This is the lower of two plates that hold the king pin of a machine steered by bending its frame. Measured from the pin's axis, with x rearward, the rear frame's wall stands at x = 115 and is over 600 mm wide. The pin is 40 mm in diameter and may load the plate with 33 kN in any horizontal direction. Its nut clamps this plate between two 52 mm spacers, while the upper plate lets it slide, so this plate also takes the joint's whole vertical load: allow 10 kN, a little more than the machine and its driver weigh. At 37° of steering either way, stop blocks on the other frame meet the plate's edges, which must lie on lines from (−48, ±36) to (95, ±300). A 20 mm locking pin drops through at (0, 140) when the machine stands straight. The steering cylinder's pin, with a 30 mm washer and its nut, is reached from below at (65, −150). It works among wet concrete; 100 are needed a year.

The larger load lies in the plate's plane, and a flat plate welded to the wall above and below is enough for both. In 12 mm S355 the pin presses with 33,000 / (40 × 12) = 69 MPa. The vertical load bends the plate over the 115 mm to the wall. Spreading at 45° from the spacer, it takes in 52 + 2 × 115 = 282 mm of width there, and the stress is 10,000 × 115 / (282 × 12² / 6) = 170 MPa, under half of the steel's 355. The plate is laser-cut, and its 40 mm eye is bored after welding, in line with the upper plate's, since welding would pull a finished eye out of line.

It widens from 72 mm at the nose to 600 mm at the wall. The slanted edges are the stop faces, and the width gives a long weld against side loads. In front of the eye 28 mm of metal remain.

An ear of 22 mm radius carries a 20.5 mm hole for the locking pin. A 42 mm hole lets the washer, nut and a socket through to the steering pin. It is repeated on the other side. Two 6.6 mm holes at (85, ±70) take fixture screws.

The part in CadQuery (millimetres):

```python
"""Tongue."""

import cadquery as cq

CLEAR = {3: 3.4, 4: 4.5, 5: 5.5, 6: 6.6, 8: 9, 10: 11, 12: 13.5, 16: 17.5, 20: 22}


def both(size, about=0):
    return (about - size, about + size)


TONGUE_T = 12
TONGUE_W = 600
TONGUE_NOSE = (-48, 36)
FIXTURE_HOLES = [(85, y) for y in both(70)]
KING_PIN_D = 40
LUG_REACH = 50
RAM_END_Y = -150
PIN_D = 20
LOCK_PIN_HOLE = PIN_D + 0.5
LOCK_EAR = (0, 140)
LOCK_EAR_R = 22
WALL_X = 115


def outline(points):
    """A plate with a polygon for its outline."""
    return cq.Workplane("XY").polyline(points).close().extrude(TONGUE_T)


def holes(points, d):
    return cq.Workplane("XY").pushPoints(points).circle(d / 2).extrude(TONGUE_T)


TONGUE_HALF = [TONGUE_NOSE, (WALL_X - 20, TONGUE_W / 2), (WALL_X, TONGUE_W / 2)]


def lock_ear(root):
    """From two points inside the plate."""
    x, y = LOCK_EAR
    ear = outline([root[0], (x + LOCK_EAR_R, y), (x - LOCK_EAR_R, y), root[1]])
    return ear.union(cq.Workplane("XY").center(x, y).circle(LOCK_EAR_R).extrude(TONGUE_T))


bore = KING_PIN_D

plate = (
    outline([*TONGUE_HALF, *[(x, -y) for x, y in TONGUE_HALF[::-1]]])
    .union(lock_ear([(LOCK_EAR_R, 100), (0, 100)]))
    .cut(holes([LOCK_EAR], LOCK_PIN_HOLE))
    .cut(holes([(0, 0)], bore))  # bored in line after welding
    .cut(holes([(WALL_X - LUG_REACH, y) for y in both(RAM_END_Y)], 42))  # for the steering pin and its spanner
    .cut(holes(FIXTURE_HOLES, CLEAR[6]))
)

result = plate
```
